Spilled water must not get into the electrics at the top of our incubator. The lid covers them, and comes off for service. Use x from the middle, y back from the cabinet's front panel, and z from the floor.

- **Side panels:** flat flanges at z = 1349, from x = ±310 to ±330. Their pilot holes for ST4.2 tapping screws are at x = ±318, y = 40, 325 and 610. The panels end behind at y = 650. Both have open vent slots to the electrics, 4 mm wide, from z = 1257 up to 1325.
- **Control header:** it stands in front of the cabinet, 660 mm wide, from y = -45 to -2, with its top also at z = 1349. The 2 mm gap behind it must be covered.
- **Rear:** a mains inlet reaches up to z = 1292; stay above it.
- **Electrical safety:** the lid can be touched and lies over mains parts, so it has to be earthed when fitted.

It sees water, 70% ethanol and hand pressure only. We build 1000 cabinets a year, with one lid each.

A single unbroken sheet is the simplest roof. It is 1 mm DC01, laser cut, 672 mm wide and 697 mm from front to back, with three bends.

In front it runs out to y = -45, flush with the header, so the gap between header and cabinet lies under closed sheet. Behind, it passes the side panels and turns down 20 mm. The flange hangs 1 mm clear of them, so water drips from its edge instead of creeping back under the lid. It ends at z = 1330, well above the inlet.

The panels' own 20 mm flanges support the sides, and the header carries the front. Side edges flush with the panels would let water run down over the vent slots, which begin only 24 mm below, and get in to the electrics. So each side has a flange too, turned down 20 mm and hanging 5 mm clear of the panel, and drops fall past the slots. That makes the lid 672 mm wide. The rear corners are notched so that the flanges fold freely, and the notches lie outside the panels.

Six 4.5 mm holes pass the ST4.2 screws with a little play for the welded shell's tolerances. The lid is powder coated, which would insulate it, so the steel is masked and left bare under the screw heads. The screws then connect it to the earthed shell.

The part in CadQuery (millimetres):

```python
"""Lid. x and y are the cabinet's; z = 0 is the lid's underside, 1349 mm above the floor."""

import cadquery as cq

W = 660
D = 650
T = 1
LIP = 20
OUT = W / 2
SCREW_X = OUT - 12
CLEAR = 4.5
LID_SCREWS = [(x, y) for x in (-SCREW_X, SCREW_X) for y in (40, D / 2, D - 40)]
DOOR_Y = -45
SIDE_GAP = 5  # from a side panel to the lid's flange, so that drops fall past the vent slots
SIDE_BEND = OUT + SIDE_GAP - T  # where the side bends start

# Bent sheet
part = (
    cq.Workplane("YZ")
    .moveTo(DOOR_Y, 0)
    .lineTo(DOOR_Y, T)
    .lineTo(D, T)
    .tangentArcPoint((D + 2 * T, -T), relative=False)
    .lineTo(D + 2 * T, T - LIP)
    .lineTo(D + T, T - LIP)
    .lineTo(D + T, -T)
    .tangentArcPoint((D, 0), relative=False)
    .close()
    .extrude(SIDE_BEND, both=True)
)

# Side flanges, which stop at the rear bend and leave the corners open
side = (
    cq.Workplane("XZ", origin=(0, D, 0))
    .moveTo(OUT, 0)
    .lineTo(OUT, T)
    .lineTo(SIDE_BEND, T)
    .tangentArcPoint((SIDE_BEND + 2 * T, -T), relative=False)
    .lineTo(SIDE_BEND + 2 * T, T - LIP)
    .lineTo(SIDE_BEND + T, T - LIP)
    .lineTo(SIDE_BEND + T, -T)
    .tangentArcPoint((SIDE_BEND, 0), relative=False)
    .close()
    .extrude(D - DOOR_Y)
)
part = part.union(side).union(side.mirror("YZ"))

# Screw holes
result = (
    part.copyWorkplane(cq.Workplane("XY", origin=(0, 0, T)))
    .pushPoints(LID_SCREWS)
    .hole(CLEAR)
)
```
